A suction pool cleaner's hose must turn freely on its head, and this part joins the two: it takes the twist-on cuff of 38 mm pool hose, a pull of 100 N and debris of 10 mm. From its lower end, it turns in a bore of 39.6 mm and over a 29 mm pipe that reaches 15 mm in; a washer, 44 mm across with a 40.5 mm hole, lies from 29.6 to 30.8 mm, and a nut's inner face, also with a 40.5 mm hole, at 34 mm, both fitted from their own end. A wall-guard ring with a hub from 37.5 to 76 mm and a smallest bore of 39.3 mm is pushed on over the hose end and must spin there, yet come off by hand; 50,000 a year, in sun and chlorinated water.

Everything threads over one end or the other, so the diameters follow from what must pass. The tail is 39 mm, for the 39.6 mm bore. A flange, 44 mm across and 2.7 mm thick, sits between washer and nut with 0.5 mm of play. Suction holds it on the washer, and a 100 N pull presses it against the nut at about 0.5 MPa.

Above it a 38.6 mm journal carries the ring. Two barbs, 8 mm wide and 40.1 mm across, keep the ring on. They still pass the nut's 40.5 mm hole, and they are ramped both ways so that the hub springs oval over them.

The spigot tapers from 39 to 38.2 mm over 26 mm to jam in the cuff, with a lead-in from 36 mm. The bore narrows from 34.6 to 31 mm, ample for the debris.

I mould it in ASA for the sun, in a split cavity with one core drawn out of the tail.

The part in OpenSCAD (millimetres):

```openscad
// Hose connector. Tail, thrust flange with pilots for washer and nut, the deflector ring's journal with its two barbs, and the hose spigot.

$fn = 96;

CORE_DRAFT = 0.55;  // degrees, in bores
BELL_AT = 290;
BELL_LENGTH = 29;
UNION_THREAD_LENGTH = 10.6;
NUT_AT = BELL_AT + BELL_LENGTH;
NUT_LENGTH = 18;
NUT_FLANGE = 3;
NUT_BORE = 40.5;
WASHER_D = 44;
WASHER_THICK = 1.2;
SWIVEL_PLAY = 0.5;  // along the axis; suction draws the flange down onto the washer, and only a pull on the hose lifts it to the nut's PP roof
WASHER_AT = NUT_AT + UNION_THREAD_LENGTH;
NUT_ROOF_AT = NUT_AT + NUT_LENGTH - NUT_FLANGE;
CONNECTOR_AT = 300;
TAIL_D = 39;
TAIL_BORE = 34.6;
PILOT_D = NUT_BORE - 0.4;
JOURNAL_D = 38.6;
BARB_D = PILOT_D;
BARB_WIDTH = 8;
SPIGOT_TIP_D = 36;
SPIGOT_LEAD = 7;
SPIGOT_BORE = 31;
TIP_AT = 416;
SPIGOT_GRIP_D = 38.2;  // the cuff of 38 mm pool hose is twisted onto this taper, 26 long, and holds 150 N
SPIGOT_D = 39;
HUB_AT = NUT_AT + NUT_LENGTH + 0.5;
HUB_LENGTH = 38.5;

flange_from = WASHER_AT + WASHER_THICK - CONNECTOR_AT;
flange_to = NUT_ROOF_AT - SWIVEL_PLAY - CONNECTOR_AT;
journal = HUB_AT - CONNECTOR_AT;
barb = HUB_AT + HUB_LENGTH - 0.25 - CONNECTOR_AT;
tip = TIP_AT - CONNECTOR_AT;

// The solid of a profile of [diameter, height] points about Z.
module turned(profile) {
    rotate_extrude()
        polygon([for (p = profile) [p[0] / 2, p[1]]]);
}

module body() {
    turned([
        [TAIL_BORE + 1, 0],
        [TAIL_D - 1.4, 0],
        [TAIL_D, 0.7],
        [TAIL_D, flange_from - WASHER_THICK],
        [PILOT_D, flange_from - 0.6],
        [PILOT_D, flange_from],
        [WASHER_D, flange_from + 0.04],
        [WASHER_D, flange_to - 0.04],
        [PILOT_D, flange_to],
        [PILOT_D, journal - 1],
        [JOURNAL_D, journal - 0.3],
        [JOURNAL_D, barb + 7],
        [SPIGOT_D, barb + 7.3],
        [SPIGOT_GRIP_D, tip - SPIGOT_LEAD],
        [SPIGOT_TIP_D, tip - 1],
        [SPIGOT_TIP_D - 1.6, tip],
        [SPIGOT_BORE, tip],
        [TAIL_BORE - 2 * barb * tan(CORE_DRAFT), barb],
        [TAIL_BORE, 0.5]
    ]);
}

// Hub and journal spring oval as the ring passes the barbs, which are ramped both ways
module barbs() {
    intersection() {
        turned([
            [JOURNAL_D - 1, barb - 0.5],
            [BARB_D, barb + 0.7],
            [BARB_D, barb + 1.5],
            [JOURNAL_D - 1, barb + 6.5]
        ]);
        cube([BARB_WIDTH, WASHER_D, 2 * tip], center = true);
    }
}

union() {
    body();
    barbs();
}
```
